Job: close a quadcopter's arm clamp from above and serve as the floor for its electronics. All positions are in mm from the frame's centre, tail toward +x.

- Four arm roots lie beneath. M3 screws come up through them at (±7, ±19) and (±15.25, ±15.25) and must find a thread here that survives repeated arm changes. The latter four also carry the boards.
- M3 screws pass through to parts above at (-25.5, ±12.3), (24.3, ±14.3) and (74.4, ±12.2).
- M2 patterns: a 20 square about the centre, and 20 and 25.5 squares about x = 48.
- The speed controller near the centre needs air from below.
- Each arm at full thrust pushes the clamp's edge up with about 67 N.
- Outdoor use with vibration; 1,500 needed yearly.

Threads cut in a thin laminate would strip after a few arm changes. I rout the plate from 3 mm carbon-epoxy laminate (3K twill) and give the eight clamp places 4.2 mm holes for M3 broaching nuts. These press in from above, so the screws pull their heads down onto the plate.

The through holes are 3.2 for M3 and 2.2 for M2. The outline follows the screw places. It is about 28 mm wide between the video unit's holes and swells to about 35 mm or more where the outer square's holes, at y = ±12.75, need material round them.

A window ahead of the centre lets air up to the speed controller. Others at the centre, under the video unit and at the tail take out weight. Their corner radii of 1 mm or more suit a 2 mm cutter.

The model, in build123d:

```python
"""Deck plate."""

from build123d import *

PLATE_T = 3
M3_CLEAR = 3.2
M2_CLEAR = 2.2
STACK = 30.5  # flight controller and speed controller, 30.5 x 30.5 M3; 8 mm grommets hold the lower board 1.7 above the arm screws' tips
MINI_STACK = 20  # second board pattern, 20 x 20 M2
VIDEO_X = 48
VIDEO_SQUARES = (20, 25.5)  # digital video unit, 20 x 20 and 25.5 x 25.5 M2
ARM_SCREW = (7, 19)
POST_X = 24.3  # the middle standoffs, behind the centre
POST_Y = 14.3
LEG_X = 25.5  # the screws into the camera's two side plates, the cheeks, ahead of the centre
TAIL_POST = (74.4, 12.2)
CAMERA_W = 20  # between the cheeks
CHEEK_T = 4.6
CHEEK_Y = (CAMERA_W + CHEEK_T) / 2
NUT_HOLE = 4.2  # broaching nut KF2-M3
CLAMP_X = 29.3
CLAMP_EDGE = [(-13.5, 26.4, 4), (0, 22.8, 30), (13.5, 26.4, 4)]
BAY_WINDOW = [(-12, 2, 1.5), (-18.8, 8.8, 2), (-26.5, 8, 2)]  # lets air up to the speed controller
KEY_WINDOW = [(-3.3, 4, 1.5), (3.3, 4, 1.5), (7.3, 7.8, 2), (7.3, 13, 2), (-7.3, 13, 2), (-7.3, 7.8, 2)]  # where no arm root lies beneath
DECK_OUTLINE = [(-CLAMP_X, 17, 1.5), *CLAMP_EDGE, (29.5, 16.2, 6), (37, 18.8, 3), (44, 13.9, 8), (54, 13.7, 8),
                (61, 17.6, 6), (70, 17.6, 10), (78.5, 14.5, 4), (78.5, 8.5, 2), (75.5, 6, 2)]
DECK_WINDOW = [(29.5, 4.8, 1.5), (53, 4.8, 1.5)]
DECK_TAIL_WINDOW = [(57, 2, 1), (66, 2, 1), (69.5, 7.3, 1), (57, 7.3, 1)]


def mirrored(corners):
    return [(x, -y, *r) for x, y, *r in reversed(corners)]


def whole(half):
    return half + [c for c in mirrored(half) if c[1] != 0]


def pair(x, y):
    return [(x, y), (x, -y)]


def four(x, y, centre=0):
    return pair(centre - x, y) + pair(centre + x, y)


def profile(corners, radius=0):
    """A face with rounded corners, facing +Z."""
    if sum(a[0] * b[1] - a[1] * b[0] for a, b in zip(corners, corners[1:] + corners[:1])) < 0:
        corners = corners[::-1]
    with BuildSketch(mode=Mode.PRIVATE) as sketch:
        with BuildLine():
            FilletPolyline([c[:2] for c in corners], radius=[c[2] if len(c) > 2 else radius for c in corners], close=True)
        make_face()
    return sketch.sketch


STACK_SCREWS = four(STACK / 2, STACK / 2)
ARM_SCREWS = four(*ARM_SCREW)
LEG_SCREWS = pair(-LEG_X, CHEEK_Y)
MIDDLE_POSTS = pair(POST_X, POST_Y)
TAIL_POSTS = pair(*TAIL_POST)
MINI_HOLES = four(MINI_STACK / 2, MINI_STACK / 2)
VIDEO_HOLES = [p for side in VIDEO_SQUARES for p in four(side / 2, side / 2, VIDEO_X)]


def both_sides(windows, radius=0):
    return [profile(c, radius) for w in windows for c in (w, mirrored(w))]


with BuildPart() as plate:
    with BuildSketch():
        add(profile(whole(DECK_OUTLINE)))
        add([profile(whole(w)) for w in (DECK_WINDOW, BAY_WINDOW)] + both_sides([DECK_TAIL_WINDOW, KEY_WINDOW]), mode=Mode.SUBTRACT)
    extrude(amount=PLATE_T)
    with Locations(STACK_SCREWS + ARM_SCREWS):
        Hole(NUT_HOLE / 2)
    with Locations(LEG_SCREWS + MIDDLE_POSTS + TAIL_POSTS):
        Hole(M3_CLEAR / 2)
    with Locations(MINI_HOLES + VIDEO_HOLES):
        Hole(M2_CLEAR / 2)

result = plate.part
```
